A steering servo needs a lever on its upright output shaft. The shaft ends in a 32 mm flange with an 8 mm pilot, 3 mm high, and four M5 threads, 9 mm deep, at ±8 mm in both directions. The tie rod's ball hangs below the lever on an M6 bolt, 30 mm behind the shaft's axis and 6.1 mm below the flange's face. The lever swings up to 44° each way, and a steel plate stands 26 mm in front of the axis. The servo's clutch slips at 45 N m; near the end of the swing the rod then carries 2.9 kN. Spray and mud reach the lever. With two servos on each vehicle, 600 a year are required.

The flange gives a flat seat and the ball lies close under it, so a flat plate will do: 6 mm S355, laser cut, tumbled and powder coated with the holes and all clamped faces masked, since paint under a screw head or on the flange's seat creeps and slackens the screws.

The four screws share the clutch torque at 11.3 mm from the axis, about 1 kN each. The rod's push adds 0.7 kN to each, and the hardest loaded carries 1.7 kN. The screws have play in their 5.5 mm holes, so friction must hold this. Screws of class 12.9, tightened to 10 N m, press with some 12 kN each and hold 1.8 kN at a friction of 0.15; class 8.8 would hold only about 1 kN, and the lever would shift. The 8.3 mm centre hole finds the pilot. M5 × 12 screws go through 6 mm of plate and 6 mm into the threads.

At the end of the swing most of the rod's force runs along the lever, about 9 mm below its middle plane, and bends it flatwise with some 22 N m. Beside the ball's washer the plate is 28 mm wide, and the combined stress is around 180 MPa, half the yield. The lever therefore tapers only from 36 mm at the flange to 16 at the tip.

The front corners are rounded to 12 mm. They reach 20.5 mm from the axis and pass the plate in front with 5 mm to spare.

The model, in CadQuery:

```python
"""Horn."""

import cadquery as cq

SIDES = (1, -1)
CLEAR = {3: 3.4, 5: 5.5, 6: 6.6, 8: 9, 12: 12.4}
SERVO_FLANGE_D, SERVO_PILOT_D = 32, 8
HORN_SCREWS = [(a * 8, b * 8) for a in SIDES for b in SIDES]
HORN_R = 30
ARM_T = 6
ARM_TIP_R = 10
BALL_BOLT_HOLE = 6.2

r = SERVO_FLANGE_D / 2 + 2
horn = (
    cq.Workplane("XY")
    .polyline([(r, r), (-r + 5, r), (-HORN_R - ARM_TIP_R, 8), (-HORN_R - ARM_TIP_R, -8), (-r + 5, -r), (r, -r)])
    .close()
    .extrude(ARM_T)
    .edges("|Z and (not <X)")
    .fillet(12)
    .edges("|Z and <X")
    .fillet(8)
    .faces(">Z")
    .workplane(origin=(0, 0, 0))
    .hole(SERVO_PILOT_D + 0.3)
    .pushPoints(HORN_SCREWS)
    .hole(CLEAR[5])
    .pushPoints([(-HORN_R, 0)])
    .hole(BALL_BOLT_HOLE)
)

result = horn
```
